Design the load hook for a small classroom crane. Pupils hang 25 g loads on it by loops of cord up to 4 mm thick.

It swings on a steel pin, 2 mm in diameter, held between two plates 17 mm apart. All heights are from the pin's centre:
- Two cross-pieces in the block end 6 mm above it.
- At the lowest position the table is 38 mm below it, and the hook must still hang free.

The hook goes on from the pin's open end before the second plate closes the block. After that it must not come off, even when the string is slack and the hook lies on the table.

The load should hang straight under the pin. If the hook catches on something while the winch stalls, it sees 33 N and must not let go. It is handled daily indoors and should stay bright. 3,000 a year.

An S of bent wire gives both eye and hook in one piece. I use 1.8 mm mild steel, which bends easily, with 5 µm of brass plating. Bare brass tarnishes from handling, so a clear lacquer goes over it to keep it bright.

Both bends have a 4.5 mm radius on the wire's centre line. Their centres are 29 mm apart, one under the other, so the load hangs below the pin. The underside comes 37 mm below the pin's centre, 1 mm clear of the table.

The eye's tail runs 13 mm back towards the shank and leaves a gap of about 1.5 mm. The 2 mm pin can't pass through it. At the bottom the mouth is nearly 5 mm wide, which admits a 4 mm cord, and the 12 mm point keeps a swinging loop in.

At 33 N the bending moment is 33.4 x 4.5 = 150 N·mm, or about 260 MPa. The surface yields and the hook takes a slight set, but opening the bend fully takes about 228 N·mm. The ends are chamfered by 0.3 mm for fingers.

The part in FreeCAD (millimetres):

```python
"""Hook. An S about the centre of its eye, which is closed far enough to stay on the pin."""

from math import asin, cos, degrees, radians, sin

import FreeCAD as App
import Part
from FreeCAD import Vector

CHAMFER = 0.3
HOOK_WIRE, HOOK_R, HOOK_CENTRES = 1.8, 4.5, 29
HOOK_EYE_LEG, HOOK_EYE_LEAN = 13, 7
HOOK_POINT_LEG, HOOK_POINT_LEAN = 12, 7


def polar(r, angle, about=Vector(0, 0, 0)):
    return about + Vector(r * cos(radians(angle)), r * sin(radians(angle)), 0)


def arc(centre, r, start, sweep):
    points = [polar(r, start + sweep * t, centre) for t in (0, 0.5, 1)]
    return Part.Arc(*points).toShape()


HOOK_SLANT = degrees(asin(2 * HOOK_R / HOOK_CENTRES))
HOOK_EYE_BEND = 180 + HOOK_SLANT + HOOK_EYE_LEAN
HOOK_SADDLE_BEND = 180 + HOOK_SLANT - HOOK_POINT_LEAN
HOOK_START = polar(HOOK_EYE_LEG, HOOK_EYE_LEAN - 90, polar(HOOK_R, 180 + HOOK_EYE_LEAN))

eye = Vector(0, 0, 0)
saddle = Vector(0, -HOOK_CENTRES, 0)
point = polar(HOOK_R, -HOOK_POINT_LEAN, saddle)
path = Part.Wire([
    Part.LineSegment(HOOK_START, polar(HOOK_R, 180 + HOOK_EYE_LEAN)).toShape(),
    arc(eye, HOOK_R, 180 + HOOK_EYE_LEAN, -HOOK_EYE_BEND),
    Part.LineSegment(polar(HOOK_R, -HOOK_SLANT), polar(HOOK_R, 180 - HOOK_SLANT, saddle)).toShape(),
    arc(saddle, HOOK_R, 180 - HOOK_SLANT, HOOK_SADDLE_BEND),
    Part.LineSegment(point, polar(HOOK_POINT_LEG, 90 - HOOK_POINT_LEAN, point)).toShape(),
])
profile = Part.Wire(Part.Circle(HOOK_START, polar(1, 90 + HOOK_EYE_LEAN), HOOK_WIRE / 2).toShape())
part = path.makePipeShell([profile], True, False)
ends = [e for f in part.Faces if isinstance(f.Surface, Part.Plane) for e in f.Edges]
part = part.makeChamfer(CHAMFER, ends)

result = part
Part.show(result)
```
